- Drives the toothed ring of a turntable that carries 600 kg.
- Ring: 102 external teeth, module 3, 20°, cut 0.05 mm thin.
- Reducer: 22.9 N m rated and twice that at peak. Its seat may lie up to 185 mm from the ring's centre.
- The table needs at least 125 N m rated; the mesh passes 95%.
- Heights from the underside of the frame: reducer shoulder 12 mm, ring teeth 13 to 39, underside of the table 39.
- Shaft: Ø14, ending at 32.5 mm, with a 5 × 5 × 16 key and an M5 thread in its end.
- Greased, behind a guard, turning both ways with many stops.
- 300 a year.

The torque sets the most teeth allowed: 102 × 22.9 × 0.95 / 125 = 17.8. Undercut sets the fewest, which is 17 for a 20° hob. So it has 17 teeth, a ratio of 6 and 130 N m at the table, with the centres 178.5 mm apart.

It is 21 mm wide, from the shoulder to 33 mm, and meshes over 20. Above it a 4 mm end washer still clears the table by 2 mm.

At peak the table's 260 N m put 1,700 N on a tooth, or about 1,700 / (20 × 3 × 0.30) = 94 MPa at its root. The many reversals wear the flanks more than they endanger the root, so I take 42CrMo4, hob the teeth and induction-harden them. The bore is ground last to fit the shaft. The keyway is broached and leaves over 12 mm to the tooth root.

The teeth are cut 0.15 mm thin, which with the ring gives 0.2 mm of backlash.

CAD program (OpenSCAD, mm):

```openscad
// Pinion. z = 0 lies on the reducer's shoulder, 12 mm above the underside of the frame.

$fn = 96;

MOTOR_400 = [60, 122, 14];
MODULE = 3;
PINION_TEETH = 17;
BACKLASH = 0.15;
PINION_H = 21;
KEY_W = 5;
KEY_TOP = 9.3;  // DIN 6885 for a 14 mm shaft
STEPS = 8;      // facets per curve segment
eps = 0.01;

function polar(r, angle) = r * [cos(angle), sin(angle)];

// Arc from p through q to s, without its last point.
function arc(p, q, s) =
    let (a = q - p, b = s - p,
         c = p + [b.y * (a * a) - a.y * (b * b), a.x * (b * b) - b.x * (a * a)] / (2 * cross(a, b)),
         u = p - c, v = s - c,
         sweep = atan2(cross(u, v), u * v))
    [for (i = [0 : STEPS - 1]) let (w = sweep * i / STEPS)
        c + [u.x * cos(w) - u.y * sin(w), u.x * sin(w) + u.y * cos(w)]];

// Slope at p[0] of the cubic through four points.
function end_slope(p, t) =
    let (d = [for (i = [0 : 2]) (p[i + 1] - p[i]) / (t[i + 1] - t[i])],
         e = [for (i = [0 : 1]) (d[i + 1] - d[i]) / (t[i + 2] - t[i])],
         f = (e[1] - e[0]) / (t[3] - t[0]))
    d[0] + e[0] * (t[0] - t[1]) + f * (t[0] - t[1]) * (t[0] - t[2]);

// Relaxes the inner slopes until the curvature is continuous.
function slopes(m, d, h, n = 50) =
    n == 0 ? m :
    slopes([for (i = [0 : len(m) - 1])
        i == 0 || i == len(m) - 1 ? m[i] :
        (3 * (h[i] * d[i - 1] + h[i - 1] * d[i]) - h[i] * m[i - 1] - h[i - 1] * m[i + 1])
            / (2 * (h[i - 1] + h[i]))], d, h, n - 1);

// Cubic spline through the points, spaced by chord length, without its last point.
function spline(p) =
    let (n = len(p) - 1,
         h = [for (i = [0 : n - 1]) norm(p[i + 1] - p[i])],
         d = [for (i = [0 : n - 1]) (p[i + 1] - p[i]) / h[i]],
         first = end_slope([for (i = [0 : 3]) p[i]],
                           [0, h[0], h[0] + h[1], h[0] + h[1] + h[2]]),
         last = end_slope([for (i = [0 : 3]) p[n - i]],
                          [0, -h[n - 1], -h[n - 1] - h[n - 2], -h[n - 1] - h[n - 2] - h[n - 3]]),
         m = slopes([for (i = [0 : n]) i == 0 ? first : i == n ? last : d[i]], d, h))
    [for (i = [0 : n - 1], j = [0 : STEPS - 1]) let (u = j / STEPS)
        (1 + 2 * u) * pow(1 - u, 2) * p[i] + u * u * (3 - 2 * u) * p[i + 1]
        + h[i] * u * (1 - u) * ((1 - u) * m[i] - u * m[i + 1])];

// Involute teeth of 20 degrees; one is centred on +X.
module gear_outline(teeth, backlash) {
    pitch = MODULE * teeth / 2;
    base = pitch * cos(20);
    root = pitch - 1.25 * MODULE;
    tip = pitch + MODULE;

    function half(r) =
        let (roll = acos(min(base / r, 1)))
        ((PI * MODULE - 2 * backlash) / (4 * pitch) + tan(20) - tan(roll)) * 180 / PI - 20 + roll;

    low = max(base, root);
    mid = (low + tip) / 2;

    function tooth(a, b) = concat(
        arc(polar(low, a - half(low)), polar(mid, a - half(mid)), polar(tip, a - half(tip))),
        arc(polar(tip, a - half(tip)), polar(tip, a), polar(tip, a + half(tip))),
        arc(polar(tip, a + half(tip)), polar(mid, a + half(mid)), polar(low, a + half(low))),
        low == root
            ? arc(polar(low, a + half(low)), polar(root, (a + b) / 2), polar(low, b - half(low)))
            : spline([
                polar(low, a + half(low)),
                polar(root + 1, a + half(low) + 0.3),
                polar(root + 0.2, a + half(low) + 2),
                polar(root, (a + b) / 2),
                polar(root + 0.2, b - half(low) - 2),
                polar(root + 1, b - half(low) - 0.3),
                polar(low, b - half(low))
            ]));

    polygon([for (k = [0 : teeth - 1])
        each tooth(360 * k / teeth, 360 * (k + 1) / teeth)]);
}

// Fitted through hole with a lead-in at both faces.
module seat(d, thickness) {
    rotate_extrude()
        polygon([
            [0, -eps],
            [d / 2 + 0.5 + eps, -eps],
            [d / 2, 0.5],
            [d / 2, thickness - 0.5],
            [d / 2 + 0.5 + eps, thickness + eps],
            [0, thickness + eps]
        ]);
}

difference() {
    linear_extrude(PINION_H) gear_outline(PINION_TEETH, BACKLASH);
    seat(MOTOR_400[2], PINION_H);
    translate([0, -KEY_W / 2, -1]) cube([KEY_TOP, KEY_W, PINION_H + 2]);
}
```
